Design the first gear of a small reducer that turns the brush roller of a robot vacuum. It sits on a 2.3 mm motor shaft that has a flat 0.3 mm deep from 5.3 to 10.3 mm above the motor's face, and drives an acetal gear of 46 teeth, module 0.6, 20 degrees, profile shift -0.3, whose 3.5 mm face lies between 6.4 and 9.9 mm above the same face, 17.4 mm from the shaft. The pair must gear down by 3.83 to 1; the new gear runs at 10,700 rpm with up to 0.022 N m in a closed, dusty case without regular greasing, and is needed 200,000 times a year.

The ratio and the 17.4 mm centre distance give 12 teeth of module 0.6. So few teeth would be undercut at the root, so I shift the profile by +0.3, which just avoids it and matches the wheel's -0.3. The flanks are thinned by 0.036 mm each for moulding tolerance.

The peak tooth force is 0.022 / 0.0036 = 6 N, or about 9 MPa at the root. Moulded PA6 bears that, and nylon on acetal runs better dry than either on itself.

The width is 4.5 mm. That covers the wheel's 3.5 mm face with about half a millimetre over at each side, so small errors along the shaft don't matter.

The bore is 2.24 mm with a flat: it presses onto the 2.3 mm shaft, and the flat carries the torque. Some 1.9 mm of material is left between bore and tooth root. The gear draws straight out of its cavity, and a pin gate sits on its end face.

CAD program (FreeCAD, mm):

```python
"""Roller pinion. Its z = 0 is the end toward the motor, 5.8 above the motor's face."""

import FreeCAD as App
import Part
from FreeCAD import Vector
from math import acos, cos, degrees, pi, radians, sin, tan

MODULE = 0.6
PINION_TEETH = 12
SHIFT = 0.3
PINION_W = 4.5


def polar(r, angle):
    return Vector(r * cos(radians(angle)), r * sin(radians(angle)), 0)


def outline(*steps):
    """A closed outline: a point is reached by a line, a list [through, to] by an arc."""
    edges = []
    here = steps[0]
    for step in (*steps[1:], steps[0]):
        if isinstance(step, list):
            edges.append(Part.Arc(here, *step).toShape())
            here = step[1]
        else:
            edges.append(Part.LineSegment(here, step).toShape())
            here = step
    return Part.Face(Part.Wire(edges))


def gear_outline(teeth, shift, module=MODULE):
    """Involute teeth of 20 degrees, thinned for the backlash of moulded gears."""
    pitch = module * teeth / 2
    base, root, tip = pitch * cos(radians(20)), pitch - module * (1.25 - shift), pitch + module * (1 + shift)
    involute = lambda r: tan(a := acos(min(base / r, 1))) - a
    half = lambda r: degrees((pi / 2 + 2 * shift * tan(radians(20)) - 0.12) / teeth + involute(pitch) - involute(r))
    middle, steps = (root + tip) / 2, []
    for k in range(teeth):
        a = k * 360 / teeth
        steps += [polar(root, a - half(root)), [polar(middle, a - half(middle)), polar(tip, a - half(tip))],
                  polar(tip, a + half(tip)), [polar(middle, a + half(middle)), polar(root, a + half(root))]]
    return outline(*steps)


shaft = 2.3

pinion = gear_outline(PINION_TEETH, SHIFT).extrude(Vector(0, 0, PINION_W))
bore = Part.makeCylinder((shaft - 0.06) / 2, PINION_W)
bore = bore.common(Part.makeBox(shaft / 2 - 0.3 + 2, 4, PINION_W, Vector(-2, -2, 0)))  # the shaft's flat drives it
pinion = pinion.cut(bore)

result = pinion
Part.show(result)
```
